Design the door over the filling well of a disinfection robot, for 300 robots a year. The well opens in the top of a plastic lid, runs back into the lid's rounded rear edge, and is about 173 mm wide at its own rounded edge. Cleaners lift the door by hand at its rear, and it should stay where they leave it.

Sizes are from the hinge line, on the lid's top face. The lid's rear wall is 98 mm behind it and leans outward by 1 degree on its way down; the edge between top and wall is rounded to 30 mm. The well's rear wall is about 86 mm behind the hinge line, within that rounding. The bought friction hinge holds with 0.3 N m and opens to 100 degrees. Its moving leaf lies 3 mm above the lid, with M3 screws 14.5 mm behind the hinge line and 28 mm to each side. The lid is 263 mm wide. Formed walls may come out over a millimetre thick of nominal.

The hinge leaf leaves 3 mm over the lid, so 3 mm sheet lies flat under it. Smoked polycarbonate takes rough handling and lets the cap be seen faintly. The blank is cut flat and bent hot over a form, which needs no mould.

It is 200 mm wide, about 13 mm past the well on each side. One bend of 30 mm inside radius follows the lid's edge. The skirt behind it reaches 50 mm below the lid's top, where fingers find its lower edge; the two corners there are rounded to 8 mm. The skirt stands 2 mm off the nominal wall, so a thick lid doesn't hold the door open.

It weighs about 0.1 kg, with its centre some 66 mm from the hinge. That gives 0.1 × 9.81 × 0.066 = 0.065 N m, well under the hinge's 0.3, so it stays at any angle. Two 3.4 mm holes take the hinge's screws.

The part in build123d (millimetres):

```python
"""Filler flap. Smoked flap over the filler; it wraps round the lid's rear edge."""

import itertools
import math
from build123d import *

DRAFT = 1
CREASE_Z = 435  # above the floor, like BOX_TOP and FLAP_Z; the box under the lid is measured here
BOX_L, BOX_W = 345, 274  # its length and width at that height
BOX_TOP_R = 30
BOX_TOP = 740
HINGE_LEAF = 13
HINGE_DOOR_LEAF = 19
HINGE_HOLE = (4.5, 28)  # from the leaf's edge, from the middle
DOOR_T, DOOR_GAP = 3, 3.5  # the sheet's thickness; from the hinge pin to the door's front edge
FLAP_X, FLAP_W, FLAP_Z, FLAP_ROOM = 69, 200, 690, 2  # its skirt leaves room for a thick wall
CLEAR = {3: 3.4, 4: 4.5, 5: 5.5, 6: 6.6}  # clearance holes


def tan(degrees):
    return math.tan(math.radians(degrees))


def folded(path, t, *radii):
    """Section of a bent sheet along its middle line; the bends' inside radii are its thickness, unless given."""
    radii, points = itertools.cycle(radii or [t]), [Vector(*p) for p in path]
    ways = [(b - a).normalized() for a, b in zip(points, points[1:])]
    normals = [Vector(-w.Y, w.X) for w in [ways[0], *ways, ways[-1]]]
    mitres = [(a + b) * (t / 2 / (1 + a.dot(b))) for a, b in zip(normals, normals[1:])]
    with BuildSketch() as section:
        Polygon(*[p - m for p, m in zip(points, mitres)], *[p + m for p, m in zip(points, mitres)][::-1], align=None)
        for p, m, a, b, r in zip(points[1:], mitres[1:], ways, ways[1:], radii):
            inward = m if a.cross(b).Z > 0 else -m
            fillet(section.vertices().sort_by_distance(p + inward)[0], r)
            fillet(section.vertices().sort_by_distance(p - inward)[0], r + t)
    return section.sketch


def box_half(z):
    """Half length and half width of the box at that height."""
    lean = (z - CREASE_Z) * tan(DRAFT)
    return BOX_L / 2 - lean, BOX_W / 2 - lean


SIDES = (-1, 1)  # left, right
FIXED_HOLES, MOVING_HOLES = ([(i * (leaf - HINGE_HOLE[0]), s * HINGE_HOLE[1]) for s in SIDES] for i, leaf in zip(SIDES, (HINGE_LEAF, HINGE_DOOR_LEAF)))

rear = lambda z: box_half(z)[0] - FLAP_X + DOOR_T / 2 + FLAP_ROOM
with BuildPart() as flap:
    with BuildSketch(Plane.XZ):
        add(folded([(DOOR_GAP, DOOR_T / 2), (rear(BOX_TOP + DOOR_T / 2), DOOR_T / 2), (rear(FLAP_Z), FLAP_Z - BOX_TOP)], DOOR_T, BOX_TOP_R))
    extrude(amount=FLAP_W / 2, both=True)
    fillet(flap.edges().filter_by(lambda e: abs(e.length - DOOR_T) < 0.01 and e.center().Z < -BOX_TOP_R), 8)
    with Locations(*MOVING_HOLES):
        Cylinder(CLEAR[3] / 2, 3 * DOOR_T, mode=Mode.SUBTRACT)

result = flap.part
```
